A leg brace of about 2 kg hangs from a hip pivot. This piece joins the pivot to the brace's thigh bar. Datum: the pivot axis and the bar's inner face (z = 0, outward positive).
- Thigh bar: 25 mm wide, 6 mm thick, on the outer side. Its end is 15 mm below the axis, with two holes for M4 screws at 22 and 33 mm.
- Pivot: an 8 mm shoulder screw in a plain collar bush, 10 mm outside and 15 mm long, which includes a 1 mm collar on the inner side.
- The hanger's face lies at z = -7.2; collar and piece must clear it.
- Another clamp may rise to 40 mm below the axis on the inner side.
- Load: up to 300 N fore and aft at the axis, where the belt clamp slips.
- Indoors; 40 a year.

There is 7.2 mm between bar and hanger, and the bush's collar takes 1. So the plate is 6 mm thick and 0.2 mm remains.

Six millimetres alone would carry the bush poorly. A boss, 18 mm across and 8 high, stands up past the end of the bar and makes the seat 14 mm long. The bush then sees 300 / (8 x 15) = 2.5 MPa.

The strip is 18 mm wide and ends 39 mm below the axis, short of the neighbouring clamp. Its two holes are tapped M4 through the full 6 mm. The upper screw takes 300 x 33 / 11 = 900 N at worst, about 115 MPa of shear on its core. 7075 gives strong threads at low weight.

The head is 28 mm across and runs into the strip with 6 mm radii. Boss, holes and outline are milled from one side of a block, then the remaining grip is faced off. The piece is tumbled and anodised.

The part in build123d (millimetres):

```python
"""Hip eye."""

from build123d import *

PLATE = 6
LEAD_IN = 0.3
NECK_BLEND = 12
LINK_CORNER = 4
EYE_D, EYE_W, EYE_END, EYE_SCREWS = 28, 18, 39, (-22, -33)
BUSH = (8, 10, 15, 15, 1)  # bore, seat, length, flange and its thickness
EYE_BOSS_D = 18
EYE_BOSS_H = BUSH[2] - BUSH[4] - PLATE
EYE_HOLES = [(0, y) for y in EYE_SCREWS]


def eye_outline(head, width, end):
    with BuildSketch() as outline:
        with Locations((0, end / 2)):
            RectangleRounded(width, abs(end), LINK_CORNER)
        Circle(head / 2)
        fillet([v for v in outline.vertices() if abs(abs(v.X) - width / 2) < 0.01 and abs(v.Y) < head / 2], NECK_BLEND / 2)
    return outline.sketch


with BuildPart() as eye:
    extrude(eye_outline(EYE_D, EYE_W, -EYE_END), PLATE, dir=(0, 0, -1))
    Cylinder(EYE_BOSS_D / 2, EYE_BOSS_H, align=(Align.CENTER, Align.CENTER, Align.MIN))
    for points, d in (([(0, 0)], BUSH[1]), (EYE_HOLES, 4)):
        with Locations(points):
            Hole(d / 2)
    chamfer([e for e in eye.edges().filter_by(GeomType.CIRCLE) if abs(e.radius - BUSH[1] / 2) < 0.01], LEAD_IN)

result = eye.part
```
